Design the end disc for the non-driven side of a small marine winch drum. It keeps the cable on the barrel and joins the barrel to its bearing hub. All sizes are from the drum's axis.

- Barrel: 340 outside, 4 wall. Four tabs on its end, at 45, 135, 225 and 315 degrees, are 29.6 wide and 5.5 high.
- Hub: a 100 mm spigot and four M6 threads on a 124 circle, the first at 0 degrees.
- Eight tie bars inside the barrel, with M8 threads on a 312 circle, the first at 22.5 degrees.
- Cable: 6 mm, one layer; two turns may ride up on it.
- Peak pull 1.4 kN, or 240 N m at the barrel.
- Room for a disc of 470.
- Salt spray. Twelve a year.

The disc is cut by laser from 6 mm 5052-H32, with every hole in the same cut. No edge needs machining, because the hub's bearing does the running.

Its diameter is 460. The single layer ends at radius 176 and two riding turns at 188, so 42 mm of flange still stands above them.

Four slots of 5.6 x 29.9 take the barrel's tabs. If they carry all of the 240 N m, each tab sees 240 / 0.168 / 4 = 360 N, about 16 MPa on its 4 x 5.5 side. The screws then only clamp. A 6 mm plate also leaves the 5.5 tabs just below the outer face.

The centre hole is 100.5, for the spigot. Four 6.6 holes serve the hub, and eight 9 mm holes serve the tie bars.

The part in build123d (millimetres):

```python
"""Idle flange."""

import math
from build123d import *

def sin(a):
    return math.sin(math.radians(a))


def cos(a):
    return math.cos(math.radians(a))


def ring(pcd, count, start=0):
    return [(pcd / 2 * cos(start + 360 * k / count), pcd / 2 * sin(start + 360 * k / count)) for k in range(count)]


CUT = Mode.SUBTRACT
CLEAR = {3: 3.4, 4: 4.5, 5: 5.5, 6: 6.6, 8: 9, 10: 11, 12: 13.5}  # clearance holes, ISO 273
FLANGE_D = 460
DRUM_T = 6
BARREL_D = 340
BARREL_WALL = 4
TIE_R = 156
TABS = (45, 135, 225, 315)
TAB_SLOT = (5.6, 29.9)
TAIL_R = BARREL_D / 2 + 4
TAIL_SLOT = (52, 8)
TAIL_SLOT_AT = 34
TAIL_CLAMP_AT = 80
TAIL_CLAMP_HOLES = ring(20, 2)
HUB_PCD = 124


def holes(points, d, mode=CUT):
    if points:
        with Locations(*points):
            Circle(d / 2, mode=mode)


centre = 100.5
pcd = HUB_PCD
count = 4
cable_tail = False

with BuildPart() as plate:
    with BuildSketch():
        Circle(FLANGE_D / 2)
        holes([(0, 0)], centre)
        holes(ring(pcd, count), CLEAR[6])
        holes(ring(2 * TIE_R, 8, 22.5), CLEAR[8])
        if cable_tail:
            with Locations((TAIL_R, TAIL_SLOT_AT)):
                SlotOverall(*TAIL_SLOT, rotation=90, mode=CUT)
            with Locations((TAIL_R, TAIL_CLAMP_AT)):
                holes(TAIL_CLAMP_HOLES, 4)
        with PolarLocations((BARREL_D - BARREL_WALL) / 2 - 0.3, len(TABS), TABS[0]):
            RectangleRounded(*TAB_SLOT, 0.5, mode=CUT)
    extrude(amount=DRUM_T)

result = plate.part
```
